- Turning top of a drone's outer-rotor motor. It joins the magnet ring to the propeller hub and shaft.
- Datum: the hub's seating face; depths go down from it.
- Shaft flange: 36 mm across, its face 5 mm down, with an 11.96 mm spigot rising through the bell. Two M5 screws pass 12.5 mm each side of the axis.
- Hub: 28 mm wide and 111 mm long, flat underneath.
- Magnet ring: 120 mm outside, 116.4 mm inside, upper edge 13 mm down. The magnets on its inside begin 17.5 mm down.
- The windings' heads end 13.5 mm down, out to a radius of about 54 mm.
- Torque 17 N m peak, speed 3,300 rpm; balance grade G6.3.
- The windings need air. Rain and spray fall on top.
- 800 a year.

Air gap and balance both depend on the magnet ring running true to the shaft. I therefore turn the inside, the 12 mm bore and the ring's spigot in one chucking, from 6061, which is light and isn't magnetic.

The spigot is 116.36 mm across and enters the ring by 4 mm, for a bonded joint. Peak torque shears the glue with 17,000 / 58.2 / 1,300 = 0.22 MPa, so that depth is ample.

The crown is 5 mm thick at the middle, where hub and flange clamp it, and thins to under 4 mm near the rim. Its top is flat only to 48 mm diameter and then slopes away, so the long hub seats round the shaft and not on its ends.

Twenty slots, each 14 mm long, are milled in the shoulder. They break through to the inside over about 2 mm of width and let hot air out above the windings. They also let rain and spray in, partly straight onto the windings' heads, and nothing in the bell keeps it off. The slots have to stay open for the air, so I ask the motor's designer for a stator whose windings are impregnated with epoxy resin under vacuum. The resin covers the heads and the joints of the leads by up to 0.5 mm, and none may build up in the air gap. The bell's wall stands about 2 mm outside the heads, so that coat leaves about 1.5 mm free. The bell is balanced with its ring, shaft and hub fitted, by putty under the crown and inside the ring's rim.

The model, in CadQuery:

```python
"""Bell. Its axis is z, upward, and the hub's seating face lies at z = 89. With its magnet ring, shaft and hub it is balanced in two planes to G6.3, by epoxy putty under the crown and inside the ring's rim."""

import cadquery as cq

CLEAR = {2: 2.4, 3: 3.4, 4: 4.5, 5: 5.5, 6: 6.6}
BELL_D, BELL_BORE, BELL_Z, BELL_VENTS = 120, 116.4, (50, 76), 20
HUB_Z = (89, 97, 101)
HUB_SCREW_Y = 12.5
HUB_PILOT = 12

BELL_OUTSIDE = [(BELL_BORE / 2 - 0.42, 72), (BELL_BORE / 2 - 0.02, 72.4), (BELL_BORE / 2 - 0.02, BELL_Z[1]), (BELL_D / 2, BELL_Z[1]), (BELL_D / 2, 78.5), (55, 86), (24, HUB_Z[0])]
BELL_INSIDE = [(HUB_PILOT / 2, HUB_Z[0]), (HUB_PILOT / 2, 84), (20, 84), (52, 82.5), (56.3, 77), (56.3, 72)]
BELL_VENT = (52.6, 57.8, 14, 2.1)  # inner and outer radius, width, corner radius
VENT_FLOOR = 79

vent_in, vent_out, vent_width, vent_radius = BELL_VENT
vents = (
    cq.Workplane("XY", origin=(0, 0, VENT_FLOOR))
    .polarArray((vent_in + vent_out) / 2, 0, 360, BELL_VENTS)
    .rect(vent_out - vent_in, vent_width)
    .extrude(12)
    .edges("|Z")
    .fillet(vent_radius)
)

bell = (
    cq.Workplane("XZ")
    .polyline(BELL_OUTSIDE + BELL_INSIDE)
    .close()
    .revolve(360, (0, 0, 0), (0, 1, 0))
    .cut(vents)
    .copyWorkplane(cq.Workplane("XY", origin=(0, 0, HUB_Z[0])))
    .pushPoints([(0, HUB_SCREW_Y), (0, -HUB_SCREW_Y)])
    .hole(CLEAR[5])
)

result = bell
```
